Upper shell of an emptying station for a robot vacuum. It joins the base to the dust compartment and carries the decorative front. x is from the centre line, y rearward from the parked robot's centre, z from the ground, in mm.

- Outline at the top, z 305: 275 wide, y 162 to 322, front bowed to R420.
- Base: rim at z 166.8, pillar tops at z 167.2, screw holes at (±119, 205) and (±119, 302). Its wall is 2.2 thick.
- Smoked front of the base: a wall 2 thick round the hollow that the robot parks in, R204 about (0, -10), up to z 166.8. The shell keeps its top from leaning forward.
- Front panel: 1.9 thick, 257 wide, up to z 300, with tabs at (±45, 272) and (±85, 195) in x and z, and a lamp at z 284.5. It should lie flush.
- Dust compartment: drops in from above, stands at z 177 on (-108, 202), (52, 202) and (20, 296). Its deck closes the shell's top from z 303 to 305, 0.3 inside the walls.
- Through the floor: suction neck, 60 across, at (-68, 255); pipe, 32, at (108, 255); two thin leads with plugs of 16 x 6 x 6.
- Lid hinges at the rear edge, x ±80, each 40 wide.
- Mains parts below.
- Yearly: 50,000.

The shell is a tub with a floor. The floor ties the walls together, carries the dust compartment and covers the mains parts, so the material is ABS V0. It's injection moulded, with 2.2 mm walls and 0.6 degrees of draft.

The front has a pocket 2.1 mm deep for the panel, which leaves 0.2 mm for tape. Behind it the wall steps back and keeps 2 mm, thinning to 1.5 at the panel's side edges, where the front turns the corner. Four small windows take the panel's tabs, and a larger one the lamp. A slide forms pocket and windows, as they face forward.

Outside the pocket the inside is cut back to leave 2.2 mm, with 2 mm kept round the pocket's edge. If it ran straight on from behind the panel, the front would be 4.1 mm thick above the panel and at its round shoulders, and up to 3.8 beside it. That would leave sink marks on the visible face and take over three times as long to cool. The recess opens upward, so the core still draws. Above the panel its floor lies at z 302.7, 0.3 mm under the compartment's deck. The compartment's designer is asked to let the deck grow forward by 1.9 mm to fill it.

A thin tongue under the floor reaches 2.4 mm into the base, with 0.2 mm of play at the sides and rear. It lines up the seam there while the screws go in from above. Toward the front it has 2.9 mm, so in that direction the screws place the shell, with 0.15 mm of play in their 3.2 mm holes. Three bosses lift the compartment 7.6 mm off the floor, which leaves room for the leads. Frames on the floor hold their plugs, so the leads are joined before the compartment goes in. Notches in the rear edge clear the hinges.

The model, in build123d:

```python
"""Upper housing."""

import math
from functools import cache
from build123d import *

SIDES = (1, -1)  # left, right
DRAFT = 0.6
WALL = 2.2
RIB = 1.5
CORNER_R = 1.1
STEP_R = 0.8
PILOT, CLEAR, BOSS = 2.3, 3.2, 6.2  # for 2.9 thread-forming screws
PLAY = 0.2
UPPER_SPRUE = (10, 250)
CHAMBER_GATE_Y = 246


def both(*places):
    """Each place on the left, and its twin on the right."""
    return [(side * x, y) for x, y in places for side in SIDES]


def slope(angle):
    return math.tan(math.radians(angle))


CONTACT_X = 85.5
STATION_X, STATION_Y, BOW_R, FRONT_R, REAR_R = 137.5, (162, 322), 420, 22, 6
SEAM_Z = 167
TOP_Z = 305
PANEL_X, PANEL_Z, PANEL_R, PANEL_T, PANEL_GAP = 128.5, (118, 300), (34, 44), 1.9, 0.7
PANEL_SAG = 16  # of the lower edge, from side to middle
LIGHT_W = 30
LIGHT_Z = 284.5
SMOKE_Y = 221.5
HOLLOW_R = 204
HOLLOW_Y = 194
PILLARS = both((119, 205), (119, 302))
HINGE_X = 80
KNUCKLE_W = 20
PANEL_TABS = both((45, 272), (85, 195))
SUCTION_AT = (-68, 255)
NECK_D = 60
LEAD_PLUG, LEAD_PLUGS = (16, 6, 6), [(10, 178, 0), (92, 216, 90)]  # in the leads of lamp and bag switch: place and heading
RISER_AT = (108, 255)
RISER_D = 32
CHAMBER_Z = 177
CHAMBER_SCREWS = [(-108, 202), (52, 202), (20, 296)]
CUT, COMMON, ASIDE = Mode.SUBTRACT, Mode.INTERSECT, Mode.PRIVATE


def poly(*points, r=0):
    area = sum(a[0] * b[1] - a[1] * b[0] for a, b in zip(points, points[1:] + points[:1]))
    face = Face(Wire.make_polygon(points if area > 0 else points[::-1]))
    return Sketch([face.fillet_2d(r, face.vertices()) if r else face])


def rect(x0, x1, y0, y1, r=0):
    return poly((x0, y0), (x1, y0), (x1, y1), (x0, y1), r=r)


def plate(width, depth, r=0):
    return rect(-width / 2, width / 2, -depth / 2, depth / 2, r)


def disc(d, at=(0, 0), bore=0):
    with BuildSketch(mode=ASIDE) as s:
        with Locations(at):
            Circle(d / 2)
            if bore:
                Circle(bore / 2, mode=CUT)
    return s.sketch


def Pad(outline, z0, z1, draft=DRAFT, plane=Plane.XY, mode=Mode.ADD):
    """An outline extruded from z0 to z1 over its plane; it narrows toward z1 by the draft."""
    way, solids = Vector(0, 0, math.copysign(1, z1 - z0)), []
    for face in outline.faces():
        solid = Solid.extrude(Pos(0, 0, z0) * face, (0, 0, z1 - z0))
        if draft:
            solid = solid.draft([f for f in solid.faces() if abs(f.normal_at().Z) < 0.5], Plane((0, 0, z0), z_dir=way), draft)
        solids.append(plane.location * solid)
    add(Compound(solids), mode=mode)


def Slab(outline, z0, z1, plane=Plane.XY, mode=Mode.ADD):
    """An extrusion without draft."""
    Pad(outline, z0, z1, 0, plane, mode)


def Pocket(outline, z0, z1, draft=DRAFT, r=CORNER_R, mode=CUT):
    """A Pad that is cut away, with a round corner between its walls and its floor at z1."""
    with BuildPart(mode=ASIDE) as room:
        Pad(outline, z0, z1, draft)
        fillet(room.edges().group_by(Axis.Z)[0 if z1 < z0 else -1], r)
    add(room.part, mode=mode)


def Turned(*profile, rounds=(), plane=Plane.XY, mode=Mode.ADD):
    """A profile of (radius, height) revolved about its plane's z; the corners with the numbers in rounds are rounded."""
    section = poly(*profile).face()
    if rounds:
        section = section.fillet_2d(STEP_R, [section.vertices().sort_by_distance(profile[k])[0] for k in rounds])
    solid = Solid.revolve(Plane.XZ.location * section, 360, Axis.Z)
    add(Compound([plane.location * solid]), mode=mode)


def Peg(d, z0, z1, draft=DRAFT, plane=Plane.XY, mode=Mode.ADD):
    """A round post or core pin, d across at z0 and drafted toward z1."""
    Turned((0, z0), (d / 2, z0), (d / 2 - abs(z1 - z0) * slope(draft), z1), (0, z1), plane=plane, mode=mode)


def Bore(d, mouth, end, lead=0, plane=Plane.XY):
    """A plain hole from its mouth to its end, with a lead-in if one is given."""
    entry = [(d / 2 + lead, mouth), (d / 2, mouth + math.copysign(lead, end - mouth))] if lead else [(d / 2, mouth)]
    Turned((0, mouth), *entry, (d / 2, end), (0, end), plane=plane, mode=CUT)


ALONG_Y = Plane.XZ  # outlines in (x, z), extruded along -y


def station_plan(inset, front=None, taper=0):
    """The outline at the top of the housing. front: another inset for the bowed face; taper: degrees by which the flanks lean in plan about SMOKE_Y, 0 in this part."""
    front = inset if front is None else front
    flank = [(STATION_X - inset + (y - SMOKE_Y) * slope(taper), y) for y in (0, STATION_Y[1] - inset)]
    with BuildSketch(mode=ASIDE) as s:
        add(disc(2 * (BOW_R - front), (0, STATION_Y[0] + BOW_R)))
        add(poly(*flank, *[(-x, y) for x, y in flank[::-1]]), mode=COMMON)
        fillet(s.vertices().group_by(Axis.Y)[-1], max(REAR_R - inset, 2.5))
        fillet([v for v in s.vertices() if v.Y < 230 and abs(v.X) > 1], FRONT_R - inset)
    return s.sketch


def lean(z):
    """How far the station's wall has drawn in at a height."""
    return (TOP_Z - z) * slope(DRAFT)


def station_body(inset, z0, z1, front=None, taper=0):
    """The station's outer body between two heights, less inset all round."""
    with BuildPart(mode=ASIDE) as body:
        Pad(station_plan(inset + lean(z1), None if front is None else front + lean(z1), taper), z1, z0)
    return body.part


def panel_outline(grow):
    """Seen from the front: round shoulders and a lower edge that sags."""
    x, top, low = PANEL_X + grow, PANEL_Z[1] + grow, PANEL_Z[0] - grow
    with BuildSketch(mode=ASIDE) as s:
        with BuildLine():
            Polyline((x, low + PANEL_SAG), (x, top), (-x, top), (-x, low + PANEL_SAG))
            ThreePointArc((-x, low + PANEL_SAG), (0, low), (x, low + PANEL_SAG))
        make_face()
        fillet(s.vertices().group_by(Axis.Y)[0], PANEL_R[1] + grow)
        fillet(s.vertices().group_by(Axis.Y)[-1], PANEL_R[0] + grow)
    return s.sketch


@cache
def panel_pocket():
    """The room that the panel takes in the station's front."""
    with BuildPart(mode=ASIDE) as pocket:
        Slab(panel_outline(PANEL_GAP), 10 - STATION_Y[0], -STATION_Y[0] - 40, ALONG_Y)
        add(station_body(PANEL_T + PLAY, 100, TOP_Z), mode=CUT)
    return pocket.part


def hollow(grow):
    """The plan of the hollow that the robot parks in."""
    return disc(2 * (HOLLOW_R + grow), (0, HOLLOW_Y - HOLLOW_R))


SUCTION_WAY = disc(NECK_D + 6, SUCTION_AT)
PANEL_WALL = PANEL_T + PLAY + 2  # the front wall lies behind the panel
UPPER_FLOOR = SEAM_Z + PLAY + WALL
LEAD_WAYS = [(-12, 204), (66, 232)]
LEAD_PLUG_PLACES = [Pos(x, y, UPPER_FLOOR) * Rot(0, 0, heading) for x, y, heading in LEAD_PLUGS]


def panel_windows():
    with BuildSketch(mode=ASIDE) as windows:
        with Locations(*PANEL_TABS):
            add(rect(-4.2, 4.2, -1.8, 0.2))
        with Locations((0, LIGHT_Z)):
            Rectangle(LIGHT_W + 6, 9)
    return windows.sketch


@cache
def make_upper_housing():
    low = SEAM_Z + PLAY
    with BuildPart() as housing:
        add(station_body(0, low, TOP_Z))
        with BuildPart(mode=CUT):
            Pocket(station_plan(WALL), TOP_Z, UPPER_FLOOR, mode=Mode.ADD)
            with BuildPart(mode=CUT):  # the wall steps back only behind the panel and 2 past its pocket's edge, so that the front doesn't sink
                Pad(poly((-168.7, 150), (168.7, 150), (108.7, 210), (-108.7, 210)), TOP_Z, SEAM_Z, -DRAFT)  # ends the step square to the round corners
                Slab(panel_outline(PANEL_GAP + 2), 10 - STATION_Y[0], -STATION_Y[0] - 40, ALONG_Y, COMMON)
                Pocket(station_plan(WALL, PANEL_WALL), TOP_Z, UPPER_FLOOR)
        add(panel_pocket(), mode=CUT)
        # inside
        Slab(station_plan(lean(low) + WALL + PLAY, lean(low) + 7) - station_plan(lean(low) + WALL + PLAY + RIB, lean(low) + 7 + RIB) - rect(-CONTACT_X, CONTACT_X, 100, 200), low - 2.8, low)
        Slab((hollow(-PLAY) - hollow(-PLAY - RIB)) & rect(-60, 60, 100, 200), low - 2.8, low)  # locks the smoked front's top in
        with Locations(*LEAD_PLUG_PLACES):
            Slab(plate(LEAD_PLUG[0] + 2 * RIB, LEAD_PLUG[1] + 2 * RIB) - plate(*LEAD_PLUG[:2]), 0, 2.8)
        with Locations(UPPER_SPRUE):
            Peg(4.4, low, low - 2.8)
        with Locations(*CHAMBER_SCREWS):
            Peg(BOSS + 0.2, UPPER_FLOOR, CHAMBER_Z)
            Bore(PILOT, CHAMBER_Z, low, 0.4)
        with Locations(*PILLARS):
            Bore(CLEAR, low, UPPER_FLOOR)
        Slab(SUCTION_WAY + disc(RISER_D + 1, RISER_AT), low, UPPER_FLOOR, mode=CUT)
        with Locations(*LEAD_WAYS):
            Bore(10, low, UPPER_FLOOR)
        Slab(panel_windows(), -STATION_Y[0], -STATION_Y[0] - 20, ALONG_Y, CUT)
        with Locations(*both((HINGE_X, STATION_Y[1]))):
            Slab(plate(2 * KNUCKLE_W + 1.4, 10), TOP_Z - 2.8, TOP_Z, mode=CUT)
        with Locations((WALL - STATION_X, CHAMBER_GATE_Y)):
            Pad(plate(1, 14), TOP_Z, TOP_Z - 2.8, mode=CUT)  # room for the mark of the chamber's gate
    return housing.part


result = make_upper_housing()
```
